- Purpose: to keep a soft rover tyre round between the four bars that carry it.
- Datum: wheel axis and mid-plane.
- Tyre: polyurethane, 95 Shore A, bore 200 mm before fitting, 86 mm wide, wall 7 mm. It must sit tight without glue.
- Bars: four at 90°, 12 mm wide, with flat outer faces 100.5 mm from the axis. Each has M4 threads 24 mm either side of the mid-plane.
- Screws pass inward through the tyre into the bars.
- Side discs close the wheel at ±43 mm.
- Load: 240 N on the ground at any angle.
- Worn tyres are changed by students, so the piece has to come out of the old tyre and go into the new one.
- Quantity: four a year.

Between neighbouring bars the tyre spans about 135 mm with a 7 mm wall, and it would sag there under 240 N. A hoop behind it closes the gap.

I cut a strip from 1.5 mm 5052, which rolls without cracking, and roll it to 204.5 mm outside. That stretches the 200 mm bore by about 2 %, so the tyre grips without glue. The strip is 74 mm wide and stays 6 mm clear of each side disc.

The seam stays open. Its 4.6 mm gap lies over one bar, where the M4 screws stand in it and the two ends push against them. So there is no weld to make or grind, and the hoop can be squeezed smaller, its ends overlapping, to spring it into a tyre. It doesn't open fully there by itself: its own spring gives about 2 N, and the stretched tyre pulls the ends together with some 400 to 700 N. So the ends are levered apart with a screwdriver, and that bar's two M4 screws, pushed through the tyre until they are flush with the hoop's inside, hold the seam open while the hoop goes over the bars. The other three bars get a pair of 4.5 mm holes each.

The part in FreeCAD (millimetres):

```python
"""Rim. A hoop that carries the soft tyre between the four bars. It is sprung into the tyre, and its ends lie on one bar, against that bar's screws."""

import math
import FreeCAD as App
import Part
from FreeCAD import Vector

Z = Vector(0, 0, 1)  # Z lies along the wheel's axis
CLEAR = {3: 3.4, 4: 4.5, 5: 5.5, 6: 6.6, 8: 8.4}  # clearance holes


def polar(r, angle):
    return Vector(r * math.cos(math.radians(angle)), r * math.sin(math.radians(angle)), 0)


RIBS = 20
RIM_BARS = 4
RIM_BAR = 12
RIM_D, RIM_T, RIM_W, RIM_SEAM = 204.5, 1.5, 74, 4.6  # it stretches the tyre by 2 %
TREAD_SCREWS, TREAD_ANGLES = (-24, 24), [360 * k / RIM_BARS + 180 / RIBS for k in range(RIM_BARS)]


def tread_holes(d):
    holes = []
    for angle in TREAD_ANGLES:
        start = polar(d / 2 - RIM_BAR / 2, angle)
        for z in TREAD_SCREWS:
            holes.append(Part.makeCylinder(CLEAR[4] / 2, RIM_BAR, start + Z * z, polar(1, angle)))
    return holes


base = Vector(0, 0, -RIM_W / 2)
part = Part.makeCylinder(RIM_D / 2, RIM_W, base)
part = part.cut(Part.makeCylinder(RIM_D / 2 - RIM_T, RIM_W, base))

seam = Part.makeBox(4 * RIM_T, RIM_SEAM, RIM_W, Vector(RIM_D / 2 - 2 * RIM_T, -RIM_SEAM / 2, -RIM_W / 2))
seam.rotate(Vector(0, 0, 0), Z, TREAD_ANGLES[0])
part = part.cut(seam)

for hole in tread_holes(RIM_D):
    part = part.cut(hole)

result = part.removeSplitter()
Part.show(result)
```
